This is the lower half of a 69 x 43 x 400 mm battery cartridge with 0.4 mm play in its bay; 30,000 a year, 0 to 40 °C, V-0. From centreline, front and underside (x, y, z): the upper half meets it at z 27.5, its side walls rebated 1.1 mm on the inside up to z 30.1, with 6.2 mm posts at x ±26, y 44, 204, 374; handle halves meet at z 21.5, screw at (-2.3, -28.5), sharing 100 N pulls and knocks. A 62 x 1.57 mm board lies at z 7, screwed at x ±26, y 56 and 390; cell holders are screwed through it at (24, Y+4) and (-24, Y+61), Y = 30, 100, 170, 240. A 3 x 20 mm latch plate (y 4, mid-height) slides from x 2 to -2.5; its catch, 16 mm high and 8.5 mm deep (y 4 to 12.5), exits right, taking 100 N. Its 5.5 mm spring ends at (-14, 7). A shield has 2.3 mm holes at (±18.5, 3.5) and 4.7 mm fingers passing the floor at x ±9, ±27, y 12.7 to 26.5. Midplane sockets take 6 x 4.5 mm pins at x ±28, z 4.75, to y 416.

The shell carries everything, so it is one injection moulding in PC-ABS V0, with 2 mm walls and a 2.5 mm floor. All openings face up or down except the catch's window, which runs out to the seam. The mould therefore needs no slides.

- Six bosses are cored from below with 6.4 mm wells, which hide the screw heads and keep the boss walls near 1.6 mm.
- Only the front pair of post sockets fits closely. The others are 0.6 mm wider, so the halves needn't match over 330 mm.
- Two rails and twelve studs carry the board.
- Forks guide the latch plate, and a stop ends its travel. A ramp above the spring's pocket squeezes the spring as the latch is lowered in.
- The guide pins taper by 1.5 mm each way, well over the 0.4 mm play.
- The handle's arm deepens from 5.5 to 7.5 mm towards the post. A 3 mm groove cores it, and gussets spread the load at its root.

The part in CadQuery (millimetres):

```python
"""Lower shell."""

import math
import cadquery as cq

width, height, length = 69, 43, 400
wall = 2
floor = 2.5
edge_r = 1
draft_angle = 0.5
mid, seam, lap = height / 2, 27.5, 2.5
lead_in, lead_l = 1.2, 4  # taper round the rear end, which finds the bay's mouth
lap_play, lap_l, entry = 0.2, length - lead_l - 2, 0.4  # entry: chamfer on what meets blind as the case is closed
slope = math.tan(math.radians(draft_angle))
play = 0.1
window_w, window_y, window_l = 7.4, 12.5, 15
boss_x, boss_ys, boss_d, boss_bore, boss_floor = 26, (44, 204, 374), 9.6, 6.4, 2.5
post_d = 6.2
post_in = 1
case_hole = 3.4
post_float = 0.6  # only the front posts locate the upper shell
case_screw_z = seam - post_in - boss_floor
small_bore, small_hole, small_pilot, stud_d = 4.6, 2.4, 1.75, 6
rib, rail_x, rail_y = 1.4, 18.5, 30
pin_x, pin_w, pin_h, pin_y, pin_lead = 28, 6, 4.5, length + 16, 1.5  # guide pins: they enter the midplane ahead of the card edge, and guard it
pin_z = floor + pin_h / 2
handle_x, handle_w, handle_y, handle_deep, gusset = -2.3, 8, -33, 8.5, 3.5
arm, arm_knee, arm_groove, knee_r, root_r = 5.5, 7.5, 3, 3, 0.8  # the arms deepen towards the post, and are cored
small_gusset = 1.2  # right of the lower arm
nose_h, nose_deep = 3.3, 1.6
lug_x, lug_h, lug_deep, lip_w, lip_deep = -14.7, 19.5, 7.5, 3.5, 1.3
handle_screw, handle_screw_z, spigot_d = (handle_x, handle_y + 4.5), mid - post_in - boss_floor, 4.2
flange_y = 6
finger_xs = [18 * (k - 1.5) for k in range(4)]
peg_x = 18.5
peg_y = 3.5
peg_d = 2
catch_y = 4
catch_h = 16
travel = 4.5
slider_x = 2
slider_t = 3
slider_h = 20
slider_deep = 8.5
stop_x = slider_x - travel
stop_w = 3
guide_xs, guide_y, guide_w, guide_l, guide_h = (4, 22.5), 2, 3, 7.5, 14
spring_d = 5.5
spring_fitted = 16
spring_y, spring_x, seat_deep = catch_y + slider_t, slider_x - spring_fitted, 1.5
seat_x, seat_w, seat_l, seat_h = spring_x - 0.25, 3.5, 9.6, mid + 3
seat_ramp = 5
seat_ramp_h = 10
board_z = 7
board_screws = [(x, y) for y in (56, 390) for x in (-boss_x, boss_x)]
case_screws = [(x, y) for y in boss_ys for x in (-boss_x, boss_x)]
can_l = 64.8
pair_ys = [30 + 70 * k for k in range(4)]
washer_t = 0.25
holder_l = 8
ear_x = 24
holder_span = can_l + washer_t
holder_screws = [at for y in pair_ys for at in ((ear_x, y + holder_l / 2), (-ear_x, y + holder_span - holder_l / 2))]


def block(x, y, size_x, size_y, start, end):
    """A drafted block, true to size at start and narrowing towards end."""
    return cq.Workplane("XY", origin=(x, y, start)).rect(size_x, size_y).extrude(end - start, taper=draft_angle)


def cones(points, d, start, end):
    """Drafted round pieces, true to size at start and narrowing towards end."""
    h = abs(end - start)
    body = cq.Solid.makeCone(d / 2, d / 2 - h * slope, h, cq.Vector(0, 0, start), cq.Vector(0, 0, math.copysign(1, end - start)))
    return cq.Workplane("XY").pushPoints(points).eachpoint(lambda loc: body.moved(loc))


def outside(rim):
    points = [(s * x, y) for s in (1, -1) for x, y in [(width / 2, 0), (width / 2, length - lead_l), (width / 2 - lead_in, length)][::s]]
    return cq.Workplane("XY", origin=(0, 0, rim)).polyline(points).close().extrude(-rim, taper=draft_angle)


def gusset_plan(right):
    """Gussets at 45 degrees on both sides of an arm's root."""
    plan = cq.Workplane("XY")
    for s, size in ((-1, gusset), (1, right)):
        side = handle_x + s * handle_w / 2
        plan = plan.polyline([(side - s * wall, 0.3), (side - s * wall, -size - wall), (side + s * (size + 0.3), 0.3)]).close()
    return plan


def handle_half():
    """Arm, post and finger lug, from the shell's outer face up to mid-height."""
    left, lug_z, rear = handle_x - handle_w / 2, mid - lug_h / 2, handle_y + handle_deep
    back = handle_y + lug_deep
    lip_x = lug_x + lip_w + lip_deep + 1

    # the lug's lip, then its body
    lip = (
        cq.Sketch()
        .polygon([(lug_x, handle_y), (lip_x, handle_y), (lip_x, back - 1), (lug_x + lip_w, back + lip_deep), (lug_x, back + lip_deep), (lug_x, handle_y)])
        .vertices("<X")
        .fillet(0.8)
    )
    lug = cq.Workplane("XY", origin=(0, 0, mid)).placeSketch(lip).extrude(-mid, taper=draft_angle)
    lug = lug.union(block((lug_x + left) / 2 + 1, handle_y + lug_deep / 2, left - lug_x, lug_deep, mid, 0))
    front = (
        cq.Workplane("XZ", origin=(0, width / 2, 0))
        .polyline([(lug_x - 1, mid), (lug_x - 1, lug_z), (left - gusset, lug_z), (left + 2, lug_z - gusset - 2), (left + 2, mid)])
        .close()
        .extrude(2 * width)
    )
    lug = lug.intersect(front)

    handle = block(handle_x, handle_y / 2 + 1, handle_w, 2 - handle_y, mid, 0)
    nose_y = handle_y + mid * slope
    nose = (
        cq.Workplane("YZ", origin=(-width / 2, 0, 0))
        .polyline([(nose_y + nose_deep, 0), (nose_y - nose_h * slope, nose_h), (nose_y - 1, nose_h), (nose_y - 1, 0)])
        .close()
        .extrude(width)
    )
    handle = handle.cut(nose)
    handle = handle.edges("|X").edges("<Z").edges("<Y").fillet(2)
    handle = handle.edges().filter(
        lambda e: abs(e.Center().x - handle_x) > 1 and e.Center().z < mid - 1 and e.Center().y < 1
    ).fillet(edge_r)

    # room for the finger; the arm's end keeps the shield in
    knee_y = rear + (mid - arm_knee) * slope
    opening = (
        cq.Workplane("YZ", origin=(-width / 2, 0, 0))
        .polyline([(rear, mid), (knee_y, arm_knee), (0.3, arm), (0.3, floor), (3, floor), (3, mid)])
        .close()
        .extrude(width)
    )
    opening = opening.edges("|X").edges(cq.selectors.NearestToPointSelector((0, knee_y, arm_knee))).fillet(knee_r)
    opening = opening.edges("|X").edges(cq.selectors.NearestToPointSelector((0, 0.3, floor))).fillet(root_r)

    seam_groove = cq.Workplane("XY").box(width, 0.3, 0.3).rotate((0, 0, 0), (1, 0, 0), 45).translate((0, handle_y, mid))
    return (
        handle.cut(opening)
        .cut(block(handle_x, (rear - gusset) / 2, arm_groove, -rear - gusset - 2 * wall, mid, floor))
        .union(lug)
        .cut(block((lug_x + left) / 2 + 0.8, handle_y + lug_deep / 2, left - lug_x - 2.4, lug_deep - 2 * wall, mid, lug_z + wall))  # cored
        .cut(seam_groove)  # the seam between the halves
    )


def shell_half(rim, corner_r, right_gusset=gusset):
    """What both shells share, lying on its outer face: a trough open at the face, finger windows, latch guides, half the handle."""
    shell = outside(rim).faces("<Z").edges().filter(lambda e: abs(e.Center().x) > 1).fillet(corner_r)
    rear_taper = (
        cq.Workplane("YZ", origin=(-width, 0, 0))
        .polyline([(length - lead_l, 0), (length, 0), (length, lead_in)])
        .close()
        .extrude(2 * width)
    )
    shell = shell.cut(rear_taper)
    shell = shell.cut(block(0, length / 2, width - 2 * wall, length + 10, rim, floor))
    windows = (
        cq.Workplane("XY")
        .pushPoints([(x, window_y + window_l / 2) for x in finger_xs])
        .rect(window_w, window_l)
        .extrude(floor)
    )
    shell = shell.cut(windows)
    for x in (-peg_x, peg_x):  # pegs for the shield
        shell = shell.union(cq.Workplane(obj=cq.Solid.makeCone(peg_d / 2, peg_d / 3, 1.8, cq.Vector(x, peg_y, floor))))
    for x in guide_xs:  # forks in which the slider's edge runs
        shell = shell.union(block(x, guide_y + guide_l / 2, guide_w, guide_l, floor, guide_h))
    shell = shell.union(
        block((stop_x - stop_w + guide_xs[0]) / 2, catch_y + slider_t / 2, guide_xs[0] - stop_x + stop_w, wall, floor, guide_h)
    )  # end stop, tied to the first fork

    slot_y, slot_z, slot_half = catch_y + slider_t / 2, mid - slider_h / 2 - 3 * play, slider_t / 2 + 2 * play
    slot_l = guide_xs[1] + guide_w - stop_x
    slot = (
        cq.Workplane("YZ", origin=(stop_x, slot_y, slot_z + slider_h / 2))
        .rect(2 * slot_half, slider_h)
        .extrude(slot_l)
    )
    flare = (
        cq.Workplane("YZ", origin=(stop_x, slot_y, guide_h))
        .polyline([
            (-slot_half - 2 * entry, 0),
            (-slot_half + entry, -3 * entry),
            (slot_half - entry, -3 * entry),
            (slot_half + 2 * entry, 0),
        ])
        .close()
        .extrude(slot_l)
    )
    shell = shell.cut(slot).cut(flare)
    return shell.union(handle_half()).union(gusset_plan(right_gusset).extrude(floor))


def catch_window(top):
    return block(width / 2, catch_y + slider_deep / 2, 4 * wall, slider_deep + 0.7, top, mid - catch_h / 2 - 4 * play)


def spring_seat():
    """A pocket for the spring's end, open upwards, with a ramp above it."""
    seat = block(seat_x, spring_y, seat_w, seat_l, floor, seat_h)
    seat = seat.union(block(spring_x - seat_ramp / 2, flange_y + 1.5, seat_ramp + 2, wall, floor, seat_h + seat_ramp_h))
    pocket = (
        cq.Workplane("YZ", origin=(spring_x, spring_y, mid + spring_d / 2))
        .slot2D(2 * spring_d + 4 * play, spring_d + 4 * play, 90)
        .extrude(2 * seat_deep)
    )
    ramp = (
        cq.Workplane("XZ", origin=(0, 2 * seat_l, 0))
        .polyline([(spring_x, seat_h), (spring_x + wall, seat_h), (spring_x + wall, seat_h + seat_ramp_h), (spring_x - seat_ramp, seat_h + seat_ramp_h)])
        .close()
        .extrude(4 * seat_l)
    )
    return seat.cut(pocket).cut(ramp)


def guide_pin():
    """Tapered on all four sides, drafted from its mid-height."""
    points = [(s * x, y) for s in (1, -1) for x, y in [(pin_w / 2, length - 0.8 * wall), (pin_w / 2, pin_y - lead_l), (pin_w / 2 - pin_lead, pin_y)][::s]]
    lower, upper = [
        cq.Workplane("XY", origin=(0, 0, pin_z)).polyline(points).close().extrude(s * pin_h / 2, taper=draft_angle)
        for s in (-1, 1)
    ]
    pin = lower.union(upper)
    for s in (-1, 1):
        taper = (
            cq.Workplane("YZ", origin=(-pin_w, 0, pin_z))
            .polyline([(pin_y - lead_l, s * pin_h / 2), (pin_y, s * (pin_h / 2 - pin_lead)), (pin_y, s * pin_h / 2)])
            .close()
            .extrude(2 * pin_w)
        )
        pin = pin.cut(taper)
    return pin


shell = shell_half(seam, edge_r, small_gusset)

# tongues of the lap seam
tongue_in, tongue_out = width / 2 - wall, width / 2 - wall + (wall - lap_play) / 2
for s in (-1, 1):
    tongue = (
        cq.Workplane("XZ", origin=(0, lap_l, 0))
        .polyline([
            (s * tongue_in, seam),
            (s * tongue_out, seam),
            (s * tongue_out, seam + lap - entry),
            (s * (tongue_out - entry), seam + lap),
            (s * tongue_in, seam + lap),
        ])
        .close()
        .extrude(lap_l)
    )
    shell = shell.union(tongue)
shell = shell.cut(catch_window(seam + lap))

# sill under the card edge
shell = shell.union(block(0, length - wall / 2 - 0.2, width - 2 * wall + 0.5, wall, floor - 1, board_z))
for x in (-pin_x, pin_x):
    shell = shell.union(guide_pin().translate((x, 0, 0)))
shell = shell.union(spring_seat())
for x in (-rail_x, rail_x):  # rails under the board
    shell = shell.union(block(x, (rail_y + length - wall / 2) / 2, rib, length - wall / 2 - rail_y, floor, board_z))

shell = shell.union(cones(case_screws, boss_d, floor, seam))
for x, y in case_screws:
    shell = shell.union(block(math.copysign(width / 2 - 1.5 * wall, x), y, 1.5 * wall, rib, floor, seam - 1))
shell = shell.union(cones(board_screws + holder_screws, stud_d, floor, board_z))
shell = shell.cut(cones(board_screws + holder_screws, small_pilot, board_z, 1.4))

# Wells for the screw heads, cored from below.
shell = shell.cut(cones(case_screws, boss_bore, 0, case_screw_z))
shell = shell.cut(cones([handle_screw], small_bore + 0.2, 0, handle_screw_z))

for y in boss_ys:
    shell = (
        shell.copyWorkplane(cq.Workplane("XY", origin=(0, 0, seam)))
        .pushPoints([(-boss_x, y), (boss_x, y)])
        .cboreHole(case_hole, post_d if y == boss_ys[0] else post_d + post_float, post_in, seam - case_screw_z)
    )
shell = (
    shell.copyWorkplane(cq.Workplane("XY", origin=(0, 0, mid)))
    .pushPoints([handle_screw])
    .cboreHole(small_hole, spigot_d + 2 * play, post_in + play, mid - handle_screw_z)
)

result = shell
```
